Owners of a cat toy car pull its wheels off to clear hair. This part is the wheel's core. Measure w outward from the car's middle, along the axle.

- Axle: 2.0 mm steel with two flats 1.5 mm apart from w 17.5 to its end at w 32, and a groove 1.3 mm in diameter from w 29.8 to 31.1. A fixed bearing ends at w 17.
- A fixed collar, 7.6 mm outside and 5.4 mm inside, surrounds the axle up to w 22.5.
- A soft silicone tyre, 36 mm outside, from w 21 to 33.5, will be moulded to fit this part. It mustn't slip.
- A glued cap seats at w 32.2, with a hollow spigot 8.9 mm outside, 6.8 mm inside and 1.8 mm long.
- Loads: 14 N upward at w 25.2; 13 mN m driving, 48 mN m in a shock.
- It comes off by hand below 25 N, without tools, again and again, and stays on in play.
- 400,000 a year.

Drive and retention are kept apart. A socket of 2.04 × 1.54 mm encloses 7 mm of the axle's flats and takes torque and side load. It has no draft, so the wheel can't rock. Its boss is 4.8 mm across and passes inside the fixed collar.

Two fingers, 0.95 mm thick at the tip and 6.9 mm long, only hold the hub on. Their barbs drop 0.32 mm into the groove. Bending that far strains the root by about 1.4 %, which ABS stands repeatedly if the root is rounded. Sharp corners would about double the strain there, to nearly 3 %, and the fingers might crack after repeated removal. So each root has a radius of 0.5 mm where it meets the floor, inside and out, clear of the socket. That is about half the finger's thickness, and leaves a peak of about 1.2 × 1.4 = 1.7 %, below ABS's yield at over 2 %. A 40° back on each barb lets it ride out at an estimated 10 to 15 N, to be confirmed by test.

Outside, a drum of 23 mm leaves 6.5 mm of soft tyre under the tread. Six keys, standing 1 mm proud, turn the tyre, so it needn't rely on friction. A narrower nose carries on to the cap's seat and has a cup for its spigot.

Walls are about 1.5 mm. In the injection mould, a core pin passes through the socket and forms the undersides of the barbs.

The model, in CadQuery:

```python
"""Hub."""

import math
import cadquery as cq

DRAFT = 0.6
WHEEL_OUT = 33.5
CAP_T = 1.3
CAP_PLUG = 1.8
DRUM_R, DRUM_IN, DRUM_OUT, DRUM_NOSE, DRUM_WALL = 11.5, 21.5, 27, 29.8, 1.5
TYRE_KEYS = 6
KEY_W = 1.4
KEY_H = 1
HUB_BOSS_R, HUB_BOSS_IN, HUB_FLOOR, NOSE_R, CUP_R = 2.4, 17.4, 24.8, 5.9, 4.5
FINGER_T, FINGER_W, FINGER_IN, SOCKET_PLAY = 0.95, 4, 1.13, 0.02
ROOT_R = 0.5  # where the fingers meet the floor; sharp corners there would crack
BARB, BARB_BACK, BARB_LAND = 0.32, 40, 0.2  # the wheel pulls off at about 15 N
AXLE_D = 2
AXLE_FLATS = 1.5
NECK_FROM = 29.8
NECK_TO = 31.1


def tan(degrees):
    return math.tan(math.radians(degrees))


def rib(x, y, tip, root, draft=DRAFT):
    """A box of that plan at its tip that thickens toward its root, for draft."""
    width, depth = x[1] - x[0], y[1] - y[0]
    more = 2 * (tip - root) * tan(draft)
    return (
        cq.Workplane("XY", origin=(sum(x) / 2, sum(y) / 2, root))
        .rect(width + more, depth + more)
        .workplane(offset=tip - root)
        .rect(width, depth)
        .loft(ruled=True)
    )


def tyre_keys(low):
    key = rib((-KEY_H, KEY_H), (-KEY_W / 2, KEY_W / 2), DRUM_OUT - 0.4, low, draft=1).val()
    return cq.Workplane("XY").polarArray(DRUM_R, 0, 360, TYRE_KEYS).eachpoint(lambda loc: key.moved(loc))


def axle_socket(high):
    """The core pin of the hub's socket; it has no draft, so that the wheel can't rock."""
    low = HUB_BOSS_IN - 1
    return cq.Workplane("XY", origin=(0, 0, low)).box(
        AXLE_D + 2 * SOCKET_PLAY, AXLE_FLATS + 2 * SOCKET_PLAY, high - low, centered=(True, True, False)
    )


def finger_root(side):
    """Rounds a finger into the floor, inside and out; it starts just within both, so that they merge."""
    flare, top = (NECK_TO + 0.6 - HUB_FLOOR) * tan(DRAFT) - 0.01, HUB_FLOOR + ROOT_R - 0.01
    middle, half = side * (FINGER_IN + FINGER_T / 2), FINGER_T / 2 + flare + ROOT_R
    profile = cq.Sketch().rect(2 * half, 2 * ROOT_R).vertices(">Y").circle(ROOT_R, mode="s")
    return (
        cq.Workplane("XZ", origin=(middle, 0, top - ROOT_R))
        .placeSketch(profile)
        .extrude(FINGER_W / 2 + flare, both=True)
    )


def make_hub():
    """A drum for the tyre, a socket for the axle's flats, and two fingers that drop into its groove."""
    top, under = WHEEL_OUT - CAP_T, HUB_FLOOR - DRUM_WALL
    hub = (
        cq.Workplane("XZ")
        .polyline([
            (0, HUB_BOSS_IN), (HUB_BOSS_R - 0.4, HUB_BOSS_IN), (HUB_BOSS_R - 0.1, HUB_BOSS_IN + 0.3),
            (HUB_BOSS_R, under), (NOSE_R - 0.1, under), (NOSE_R, DRUM_NOSE - 1.7),
            (DRUM_R - DRUM_WALL - 0.06, DRUM_OUT - 0.9), (DRUM_R - DRUM_WALL, DRUM_IN), (DRUM_R, DRUM_IN),
            (DRUM_R - 0.06, DRUM_OUT), (NOSE_R, DRUM_NOSE), (NOSE_R - 0.03, top),
            (CUP_R, top), (CUP_R, top - CAP_PLUG), (CUP_R - 0.1, HUB_FLOOR), (0, HUB_FLOOR),
        ])
        .close()
        .revolve(360, (0, 0, 0), (0, 1, 0))
        .union(tyre_keys(DRUM_IN))
    )

    reach, tip, crest = FINGER_IN + FINGER_T, AXLE_D / 2 - BARB, NECK_TO - BARB / tan(BARB_BACK)
    for x in ((FINGER_IN, reach), (-reach, -FINGER_IN)):
        hub = hub.union(rib(x, (-FINGER_W / 2, FINGER_W / 2), NECK_TO + 0.6, HUB_FLOOR))
    hub = hub.union(rib((-reach, reach), (0.1 - AXLE_FLATS / 2, AXLE_FLATS / 2 - 0.1), NECK_TO + 0.6, HUB_FLOOR))
    for side in (1, -1):
        hub = hub.union(finger_root(side))  # the socket, cut last, trims them clear of the axle

    # the barbs: a long lead-in and a steeper back
    half = [
        (AXLE_D / 2 - 0.01, NECK_FROM), (tip, crest - BARB_LAND), (tip, crest),
        (AXLE_D / 2 + 0.05, NECK_TO + 0.05 / tan(BARB_BACK)), (AXLE_D / 2 + 0.06, NECK_TO + 1),
    ]
    barbs = (
        cq.Workplane("XZ")
        .polyline(half + [(-x, z) for x, z in half[::-1]])
        .close()
        .extrude(AXLE_FLATS / 2, both=True)
    )
    lead_in = (
        cq.Workplane("XY", origin=(0, 0, HUB_BOSS_IN))
        .rect(AXLE_D + 0.7, AXLE_FLATS + 0.7)
        .extrude(0.35, taper=42)
    )
    return hub.cut(barbs).cut(axle_socket(NECK_FROM)).cut(lead_in)


result = make_hub()
```
